Design the front of a small drawer in a colonial-style bedside cabinet, dark brown and seen from across the room. Datum: the lower edge and front plane of the drawer's opening, which is 336 mm wide and 75 mm high.

- It closes the opening, hides the gap round the drawer and stops it when shut.
- Drawer sides: 12 mm thick, 70 mm high, inner faces 304 mm apart, lower edges 3 mm above the datum. They start at the front plane. Each has an upright groove in its inner face, 6 mm wide and 5 mm deep, beginning 6 mm behind that plane.
- Drawer bottom: 6 mm thick, underside 11 mm above the datum.
- Knob: 37 mm across, in the centre, held by an M4 x 30 screw from behind. The screw needs about 8 mm in the knob and has 1.3 mm of washers.
- A hard tug puts 200 N on the knob.
- Seasonal humidity. Yearly need: 1,200.

The front is a beech board, 344 x 81 x 20 mm, routed from both faces. At 20 mm the M4 screw still reaches 8.7 mm into the knob.

An 8 mm lip laps the case by 4 mm at the ends and 3 mm above and below. It covers the gap and is the shut stop. Its front edges are rounded to 3 mm.

Behind the lip the board narrows to fit between the drawer sides, and a tongue 5.8 mm thick and 4.5 mm long at each end locks into their grooves. A tug therefore pulls on wood and not only on glue: 100 N a side over the tongue's root is about 0.3 MPa. A 6.5 mm groove takes the drawer bottom.

For the colonial look, a hollow 7 mm wide and 4.5 mm deep runs round a pointed field, 39 mm high, so the knob sits inside it. The hollow's floor is rounded to 3 mm, which suits a standard round-nosed cutter.

The model, in FreeCAD:

```python
"""Drawer front.

The origin lies in the opening's front plane, midway up: 37.5 mm above its lower edge. Y runs into the case.
SHELF_Z, MID_Z, MID_TOP, DRAWER_Z and BOX_Z count from the floor.
"""

import FreeCAD as App
import Part
from FreeCAD import Vector

INNER = 336
BOARD = 20
FIT, PLAY, GAP, GLUE_ROOM = 0.2, 0.5, 1, 0.5  # in a glued joint, in a dry groove, between pieces, at a joint's floor
EDGE_R, EASE_R = 3, 1
SHELF_Z = 574
MID_Z = 489
CLEAR = {3: 3.4, 3.5: 4, 4: 4.5}
FRONT_W, LIP = 344, 8
INSET = BOARD - LIP
DRAWER_REBATE = 7
DRAWER_H = 81
MID_TOP = MID_Z + BOARD / 2
DRAWER_Z = (MID_TOP + SHELF_Z) / 2
BEAD_W, BEAD_DEPTH, BEAD_FLOOR_R = 7, 4.5, 3  # the round-bottomed hollow about the field
BEAD_END = [(121, 19.5), (126, 12), (139, 0), (126, -12), (121, -19.5)]  # one end of the moulded field
BEAD_END_R = 12  # at the three outer corners of each end
GLIDE_T = 3
BOX_W = INNER - 2 * (GLIDE_T + GAP)
BOX_T = 12
BOX_Z = MID_TOP + GLIDE_T
DADO, DADO_DEPTH, BOTTOM_T, BOTTOM_Z = 6, 5, 6, 8
BOTTOM_GROOVE = BOTTOM_T + PLAY
BOX_INNER = BOX_W - 2 * BOX_T
BOX_SPAN = BOX_INNER + 2 * (DADO_DEPTH - GLUE_ROOM)


def lipped_front(height, rebate):
    """The slab of the drawer front: a rounded lip, and a part that enters the case."""
    lip = Part.makeBox(FRONT_W, LIP, height, Vector(-FRONT_W / 2, -LIP, -height / 2))
    lip = lip.makeFillet(EDGE_R, [e for e in lip.Edges if abs(e.CenterOfMass.y + LIP) < 0.1])
    inset = Part.makeBox(
        FRONT_W - 2 * rebate,
        INSET,
        height - 2 * rebate,
        Vector(-FRONT_W / 2 + rebate, 0, -height / 2 + rebate),
    )
    return lip.fuse(inset).removeSplitter()


def drawer_field():
    """The outline of the moulded field, on the face of the drawer."""
    corners = BEAD_END + [(-x, z) for x, z in reversed(BEAD_END)]
    points = [Vector(x, -LIP, z) for x, z in corners]
    block = Part.Face(Part.makePolygon(points + points[:1])).extrude(Vector(0, BEAD_DEPTH, 0))
    rounded = [
        e for e in block.Edges
        if e.BoundBox.YLength > 1 and abs(e.CenterOfMass.x) > BEAD_END[0][0] + 1
    ]
    block = block.makeFillet(BEAD_END_R, rounded)
    return min(block.Faces, key=lambda f: f.CenterOfMass.y)


def bead_edges(shape, y):
    """Selects the edges of the bead at one depth."""
    selected = []
    for edge in shape.Edges:
        c = edge.CenterOfMass
        if abs(c.x) < 150 and abs(c.y - y) < 0.1 and abs(c.z) < 30:
            selected.append(edge)
    return selected


field = drawer_field()
depth = Vector(0, BEAD_DEPTH, 0)
bead = field.makeOffset2D(BEAD_W).extrude(depth).cut(field.extrude(depth))

# locked rebates for the sides
profile = [
    (BOX_INNER / 2, 0),
    (FRONT_W / 2, 0),
    (FRONT_W / 2, INSET),
    (BOX_SPAN / 2, INSET),
    (BOX_SPAN / 2, INSET - DADO + FIT),
    (BOX_INNER / 2, INSET - DADO + FIT),
]
points = [Vector(x, y, -DRAWER_H) for x, y in profile]
rebate = Part.Face(Part.makePolygon(points + points[:1])).extrude(Vector(0, 0, 2 * DRAWER_H))

# groove for the bottom
groove = Part.makeBox(
    FRONT_W,
    2 * DADO,
    BOTTOM_GROOVE,
    Vector(-FRONT_W / 2, INSET - DADO, BOX_Z + BOTTOM_Z - DRAWER_Z),
)

bore = Part.makeCylinder(CLEAR[4] / 2, BOARD, Vector(0, INSET, 0), Vector(0, -1, 0))

front = lipped_front(DRAWER_H, DRAWER_REBATE).cut(bead)
front = front.makeFillet(BEAD_FLOOR_R, bead_edges(front, BEAD_DEPTH - LIP))
front = front.makeFillet(EASE_R, bead_edges(front, -LIP))
front = front.cut(rebate)
front = front.cut(rebate.mirror(Vector(0, 0, 0), Vector(1, 0, 0)))
result = front.cut(groove).cut(bore).removeSplitter()
Part.show(result)
```
